This front bulkhead of a robotic hand's forearm stands in an 86 mm wide channel; from the channel's front edge (y), floor (z) and centre line (x), it clamps a 28 mm wide wrist bracket by M4 bolts at (y, z) (−23, 75.5) and (−18, 58.5) mm, and seats two 4 mm guide rods at x ±8, z 57.5 from y 19. Six sheaths end in M4 adjusters at (±27, 17), (±11, −24) and (±28, −1) about a coil spring's axis at z 33.5, each aimed at its tie at y 125 to 217, with a 9 or 10.5 mm spring sliding behind it; six more end at x ±22.4, ±29.6 and ±36.8, z 4.5, before a rack 8.8 mm high, and a cover plugs in behind. Two 13 × 6 mm idlers at x ±4.9, y 28, z 31.5 take 346 N each, a carriage stops at y 84 with 173 N, one sheath pushes with up to 90 N, and five are made yearly.

Six spring guides that each lean their own way can't be milled sensibly, and supports inside them would be hard to clear. Sintered nylon needs none, so the bulkhead, guides and stop become one piece.

The front wall is 6 mm thick and takes the sheaths. A second wall, 2.5 mm thick, stands about 50 mm behind it and clears the rack. The six tubes, with 1 mm walls and 0.6 mm of play round their springs, tie the two walls together. Both walls are screwed to the channel's sides, so the sheaths' push doesn't tip a single plate.

A 3 mm keel runs along the middle. Its end, 3 × 8 mm, stops the carriage: 173 N gives 7 MPa. The keel widens into a housing round the idlers, which holds their 4 mm pin at both ends and keeps a slack cord in its groove.

Cheeks of 4 mm grip the wrist bracket. The pin's bore is reamed and the rods' seats are drilled, because sintered holes aren't true enough.

CAD program (build123d, mm):

```python
"""Forearm nose. The bulkhead where the sheaths end; the wrist bracket is bolted fast between its cheeks. A keel and six guide tubes for the line springs
join it to a second wall, and both walls are screwed to the chassis's rails. The keel holds the idlers and stops carriage B at its cord.
Here the channel's front edge lies at y = 66 and its floor at z = 11.5; x counts from its centre line."""

from math import atan2, degrees, pi
from build123d import *

PORT_D = 1.4
SOCKET_L = 4
SHEATH_SEAT = 2.1
CORD_D = 0.7
FIT = 0.2
GLUE = 0.1
PRESS = 0.02
BOSS_D = 7
BRACKET_W, CHEEK_T, STUD, LOCK_BOLT = 28, 4, (43, 87), (48, 70)
FOOT_H = 10
CHASSIS_T = 1.5
CHASSIS_FROM = 66
DECK = FOOT_H + CHASSIS_T
RAIL_TOP = 32
ARM_W = 86
ARCH_FULL = 0.56
NOSE_Y = 80
NOSE_T = 6
NOSE_BACK, RAIL_X = NOSE_Y + NOSE_T, ARM_W / 2 - CHASSIS_T
SHELL_ROWS = [(NOSE_BACK, 92, 72), (108, 98, 76), (186, 145, 99), (273, 146, 112), (400, 128, 104)]  # y, crown, shoulder
PEG_AT, PEG_D, PEG_L = (38, 72), 4, 4  # the shell's front end plugs into the nose
CHEEK_OUTLINE = [(NOSE_Y, 70), (54, 62), (38, 62), (26, 82), (36, 95), (58, 95), (NOSE_Y, 89)]
NOSE_SCREWS, SOLE_H, INSERT_HOLE_L = [(0, 92), (0, 130)], 7.5, 6
FRAME_Y, FRAME_T, RAIL_SCREW_Z = 136, 2.5, 26.5  # the nose's second wall
FRAME_OUTLINE = [(17, DECK), (17, 21.5), (RAIL_X, 21.5), (RAIL_X, 31), (29, 61), (8, 63)]  # its right half, over the return rack
RAIL_SCREWS = (NOSE_BACK - 1, FRAME_Y - 1.5)
SPRING_D = 28
SPRING_WIRE = 2.4
SPRING_COILS = 12
SPRING_L = 112
SPRING_Z = 45
SPRING_R, SPRING_PITCH = (SPRING_D - SPRING_WIRE) / 2, (SPRING_L - 2 * SPRING_WIRE) / SPRING_COILS
DRAWN = 20
HOME_Y = 160
SPRING_Y, FIRST_COIL = HOME_Y + DRAWN, 120  # whole coils lie so many degrees round from +x
TIES = {  # the coil, the adjuster's place about the spring's axis, and the spring in line
    "little": (1, (-27, 17), "Short flexor spring"), "ring": (1 + 2 / 3, (-11, -24), "Flexor spring"), "middle": (2 + 1 / 3, (28, -1), "Flexor spring"),
    "index": (11 + 1 / 4, (27, 17), "Index spring"), "thumb": (10 + 1 / 2, (11, -24), "Short flexor spring"), "adductor": (10 + 5 / 6, (-28, -1), "Adductor spring"),
}
TIE_NECK_D = 3.5
LINE_SPRINGS = {  # outside, wire, coils, free length, and length as drawn, which leaves its line just taut with the hand open
    "Flexor spring": (10.5, 1.3, 27, 49, 56.6), "Short flexor spring": (10.5, 1.3, 25, 46.5, 51.3),
    "Index spring": (10.5, 1.5, 30, 58.5, 71.5), "Adductor spring": (9, 1.1, 30, 45, 66),
}
GUIDE_FROM = 9
GUIDE_PLAY = 0.3
GUIDE_WALL = 1
ADJUSTER_BOSS = 10
ADJUSTER_PROUD = 1.5
LANE_PITCH, LANE_MIDDLE, RETURN_Z = 7.2, 29.6, DECK + 4.5
LANES = [s * LANE_MIDDLE + k * LANE_PITCH for s in (-1, 1) for k in (-1, 0, 1)]
ROD_D = 4
ROD_X = 8
ROD_Z = 24
ROD_SEAT = 6
ROD_FROM = 85
CARRIAGE_T = 10
SLEEVE_D = 8
CORD_X = 4.9
CORD_Z = 4
IDLER_D = 13
IDLER_W = 6
IDLER_RACES = (6.7, 10)
IDLER_PIN = (4, 24)
IDLER_R, IDLER_GAP, IDLER_GUARD, KEEL_T, KEEL_TOP, BUFFER = 6, 0.3, 16.6, 3, 89, 8
IDLER = (94, SPRING_Z + CORD_Z - IDLER_R)
CLEAR = {2: 2.4, 2.5: 2.9, 3: 3.4, 4: 4.5, 5: 5.5}  # ISO 273, medium
INSERT = {2: 3, 3: 4, 4: 5, 5: 6}  # holes for heat-set inserts
COIL = Pos(0, SPRING_Y, SPRING_Z) * Rot(0, -FIRST_COIL, 0) * Rot(-90, 0, 0)
SIDES = (-1, 1)


def point(frame, x=0, y=0, z=0):
    return (frame * Pos(x, y, z)).position


def boss(d, start, end, mode=Mode.ADD):
    """A round boss from one point to another, on the part being built."""
    run = Vector(end) - Vector(start)
    add(Solid.make_cylinder(d / 2, run.length, Plane(start, z_dir=run)), mode=mode)


def bore(d, start, end):
    boss(d, start, end, Mode.SUBTRACT)


def outline(*corners, mode=Mode.ADD):
    """A polygon in the sketch being built, whichever way round its corners are listed."""
    area = sum(a[0] * b[1] - b[0] * a[1] for a, b in zip(corners, corners[1:] + corners[:1]))
    return Polygon(*(corners if area > 0 else corners[::-1]), align=None, mode=mode)


def arch(y, crown, shoulder, wall=0.0):
    """The forearm's section."""
    half, foot = ARM_W / 2 - wall, DECK - wall
    with BuildSketch(Plane.XZ.offset(-y)) as section:
        with BuildLine():
            rise = crown - shoulder - wall
            for s in SIDES:
                Bezier((s * half, shoulder), (s * half, shoulder + ARCH_FULL * rise), (s * ARCH_FULL * half, crown - wall), (0, crown - wall))
            Polyline((-half, shoulder), (-half, foot), (half, foot), (half, shoulder))
        make_face()
    return section.sketch.face()


def on_coil(turns):
    """A place on the coupling spring's wire, in the spring's coordinates: x points outward, z along the wire."""
    return Rot(0, 0, 360 * turns) * Pos(SPRING_R, 0, SPRING_WIRE + SPRING_PITCH * turns) * Rot(degrees(atan2(SPRING_PITCH, 2 * pi * SPRING_R)) - 90, 0, 0)


def tie_point(name):
    """Where a tendon's leader leaves its sleeve on the coupling spring."""
    return point(COIL * on_coil(TIES[name][0]), (TIE_NECK_D + CORD_D) / 2)


def adjuster_seat(name):
    """Its z points forward, straight away from the tie, so that the tendon leaves the adjuster in line."""
    x, z = TIES[name][1]
    seat = Vector(x, NOSE_Y - ADJUSTER_PROUD, SPRING_Z + z)
    return Plane(seat, z_dir=seat - tie_point(name)).location


def rod_point(side, y):
    return side * ROD_X, y, SPRING_Z + ROD_Z


def rail_room(length):
    """What the chassis's rails take, from their front end on."""
    with BuildSketch(Plane.XZ.offset(-CHASSIS_FROM), mode=Mode.PRIVATE) as rails:
        for s in SIDES:
            outline(*[(s * x, z) for x, z in ((RAIL_X - CHASSIS_T, DECK), (ARM_W, DECK), (ARM_W, RAIL_TOP + FIT), (RAIL_X, RAIL_TOP + FIT), (RAIL_X, DECK + CHASSIS_T))])
    extrude(rails.sketch, amount=length, dir=(0, 1, 0), mode=Mode.SUBTRACT)


def rail_screws(side):
    """On the inside of a rail, with z pointing outward."""
    return [Pos(side * RAIL_X, y, RAIL_SCREW_Z) * Rot(0, side * 90, 0) for y in RAIL_SCREWS]


home, back, pull, half = HOME_Y - CARRIAGE_T, FRAME_Y + FRAME_T, SPRING_Z + CORD_Z, IDLER_PIN[1] / 2
guides = [(adjuster_seat(name), LINE_SPRINGS[spring][0] + 2 * GUIDE_PLAY) for name, (_, _, spring) in TIES.items()]
with BuildPart() as nose:
    with BuildSketch(Plane.YZ.offset(BRACKET_W / 2)) as cheek:
        outline(*CHEEK_OUTLINE)
        fillet([v for v in cheek.vertices() if v.X < NOSE_Y], 6)
        with Locations(STUD, LOCK_BOLT):
            Circle(CLEAR[4] / 2, mode=Mode.SUBTRACT)
    extrude(amount=CHEEK_T)
    mirror(about=Plane.YZ)
    extrude(arch(*SHELL_ROWS[0]), amount=NOSE_T, dir=(0, -1, 0))
    rail_room(NOSE_BACK - CHASSIS_FROM)
    for seat, d in guides:
        boss(d + 2 * GUIDE_WALL, point(seat, z=-NOSE_T), point(seat, z=NOSE_Y - home))
    split(bisect_by=Plane.XZ.offset(-back))
    with BuildSketch(Plane.XZ.offset(-back)):
        outline(*FRAME_OUTLINE, *[(-x, z) for x, z in FRAME_OUTLINE[::-1]])
        with Locations((0, IDLER[1])):  # for the idlers and the cords
            RectangleRounded(2 * CORD_X + IDLER_W + 1, IDLER_D + 1, 1, mode=Mode.SUBTRACT)
    extrude(amount=FRAME_T)
    with BuildSketch(Plane.YZ):
        outline((NOSE_BACK, DECK), (back, DECK), (back, pull - 2 * BUFFER), (home, pull - BUFFER / 2), (home, pull + BUFFER / 2), (back, FRAME_OUTLINE[-1][1]), (NOSE_BACK, KEEL_TOP))
    extrude(amount=KEEL_T / 2, both=True)
    with BuildSketch(Plane.YZ):  # it closes round each idler, so that a slack cord stays in the groove
        with Locations(IDLER):
            Circle(IDLER_GUARD / 2)
            Rectangle(IDLER[0] - NOSE_BACK, IDLER_GUARD, align=(Align.MAX, Align.CENTER))
    extrude(amount=half, both=True)
    with BuildSketch(*[Plane.YZ.offset(s * CORD_X) for s in SIDES]):
        with Locations(IDLER):
            Circle(IDLER_D / 2 + IDLER_GAP)
            Rectangle(IDLER_GUARD, IDLER_D + 2 * IDLER_GAP, align=(Align.MIN, Align.CENTER))
    extrude(amount=CORD_X - KEEL_T / 2, both=True, mode=Mode.SUBTRACT)
    boss(IDLER_RACES[0], (-half, *IDLER), (half, *IDLER))
    for s in SIDES:
        bore(IDLER_D, *[(s * CORD_X + t * (IDLER_W + FIT) / 2, *IDLER) for t in SIDES])
        boss(SLEEVE_D + 1, rod_point(s, NOSE_BACK), rod_point(s, ROD_FROM + ROD_SEAT))
        bore(ROD_D + FIT / 2, rod_point(s, ROD_FROM), rod_point(s, ROD_FROM + ROD_SEAT))
        bore(PEG_D + 2 * FIT, *[(s * PEG_AT[0], y, PEG_AT[1]) for y in (NOSE_BACK, NOSE_BACK - PEG_L - 0.5)])
        for seat in rail_screws(s):
            boss(BOSS_D + 1.5, seat.position, point(seat, z=-SOLE_H))
            bore(INSERT[3], seat.position, point(seat, z=-INSERT_HOLE_L))
    bore(IDLER_PIN[0] - PRESS, (-half, *IDLER), (half, *IDLER))
    for x, y in NOSE_SCREWS:
        boss(BOSS_D + 1, (x, y, DECK), (x, y, DECK + SOLE_H))
        bore(INSERT[3], (x, y, DECK), (x, y, DECK + INSERT_HOLE_L))
    for seat, d in guides:
        boss(ADJUSTER_BOSS, seat.position, point(seat, z=-2 * ADJUSTER_PROUD))
        bore(INSERT[4], seat.position, point(seat, z=-2 * NOSE_T))
        bore(d, point(seat, z=-GUIDE_FROM), point(seat, z=NOSE_Y - home))
    bore(CLEAR[5], (half, *IDLER), (ARM_W / 2, *IDLER))  # the way of the idler pin and its reamer
    mouths = [edge for edge in nose.edges().filter_by(GeomType.ELLIPSE) if abs(edge.center().Y - back) < GLUE and edge.is_closed]
    chamfer(mouths, GUIDE_WALL / 2)
    for x in LANES:
        bore(SHEATH_SEAT, (x, NOSE_Y, RETURN_Z), (x, NOSE_Y + SOCKET_L, RETURN_Z))
        bore(PORT_D, (x, NOSE_Y, RETURN_Z), (x, NOSE_BACK, RETURN_Z))

result = nose.part
```
